A 0.67 kg safety laser scanner hangs upside down through an 82 mm hole in a 4 mm steel shelf inside a mobile robot, and this part holds it there against the jolts of driving over floor joints. With the hole's axis and the shelf's top as datum, the scanner's flat back stands 55 mm behind the axis and has two M5 threads 28 mm up, 22 mm to either side; the shelf has two M4 threads 79 mm behind the axis, also 22 mm to either side. Its scan plane has to be levelled from side to side after fitting. Production is 80 a year, for dry indoor use.

The scanner offers an upright face and the shelf a flat one, so the part is an angle: one laser-cut strip with one bend, in zinc-plated mild steel.

It is 70 mm wide, which leaves 13 mm outside the screws at ±22 mm. The upright leg is 42 mm high, 14 mm above the scanner's screws. The foot runs 37 mm back, so the shelf screws lie well clear of the bend and a driver can come straight down on them.

Levelling is done at the upright leg. Its two holes are vertical slots, 9 mm long for M5, which gives 3.5 mm of travel each. With the screws 44 mm apart, that alone would let the scanner turn by about 4.5° either way; its body, 1 mm above the shelf, limits this to about 2°. The foot has plain holes, so its position over the opening stays fixed.

At 4 mm thick the angle is far stronger than the scanner's weight asks; the thickness keeps the scan plane steady.

The part in build123d (millimetres):

```python
"""Scanner bracket."""

from build123d import *

SCANNER_BACK, SCANNER_SCREW_Y, SCANNER_SCREW_Z, BRACKET_FOOT, BRACKET_W, BRACKET_H, BRACKET_T = 55, 22, 28, 37, 70, 42, 4
BRACKET_SCREW_X = -SCANNER_BACK - 24
CLEAR = {3: 3.4, 4: 4.5, 5: 5.5, 6: 6.6, 8: 9, 10: 11, 12: 13.5}
UNDER = (Align.CENTER, Align.CENTER, Align.MAX)


def spots(points, z, plane):
    return Locations(*[plane.location * Pos(x, y, z) for x, y in points])


def drilled(points, d, top, depth, plane=Plane.XY):
    with spots(points, top, plane):
        Cylinder(d / 2, depth, align=UNDER, mode=Mode.SUBTRACT)


def folded(points, t, r):
    """Section of a sheet whose outer face follows the points and bends to the right at each."""
    line = [Vector(*p) for p in points]
    ways = [(b - a).normalized() for a, b in zip(line, line[1:])]
    rights = [Vector(w.Y, -w.X) for w in ways]
    mitres = [rights[0], *[(a + b) / (1 + a.dot(b)) for a, b in zip(rights, rights[1:])], rights[-1]]
    inner = [p + m * t for p, m in zip(line, mitres)]
    with BuildSketch() as sheet:
        with BuildLine():
            FilletPolyline(*line, radius=r + t)
            FilletPolyline(*inner, radius=r)
            Line(line[0], inner[0])
            Line(line[-1], inner[-1])
        make_face()
    return sheet.sketch


BRACKET_HOLES = [(BRACKET_SCREW_X, s * SCANNER_SCREW_Y) for s in (-1, 1)]
BRACKET_PROFILE = [(-SCANNER_BACK, BRACKET_H), (-SCANNER_BACK, 0), (-SCANNER_BACK - BRACKET_FOOT, 0)]
BRACKET_SLOT = (9, CLEAR[5])  # lets the scan plane be levelled
SCANNER_HOLES = [(s * SCANNER_SCREW_Y, SCANNER_SCREW_Z) for s in (-1, 1)]

with BuildPart() as bracket:
    extrude(Plane.XZ * folded(BRACKET_PROFILE, BRACKET_T, BRACKET_T), BRACKET_W / 2, both=True)
    drilled(BRACKET_HOLES, CLEAR[4], BRACKET_T, BRACKET_T)
    with BuildSketch(Plane.YZ.offset(-SCANNER_BACK)):
        with Locations(*SCANNER_HOLES):
            SlotOverall(*BRACKET_SLOT, rotation=90)
    extrude(amount=-BRACKET_T, mode=Mode.SUBTRACT)

result = bracket.part
```
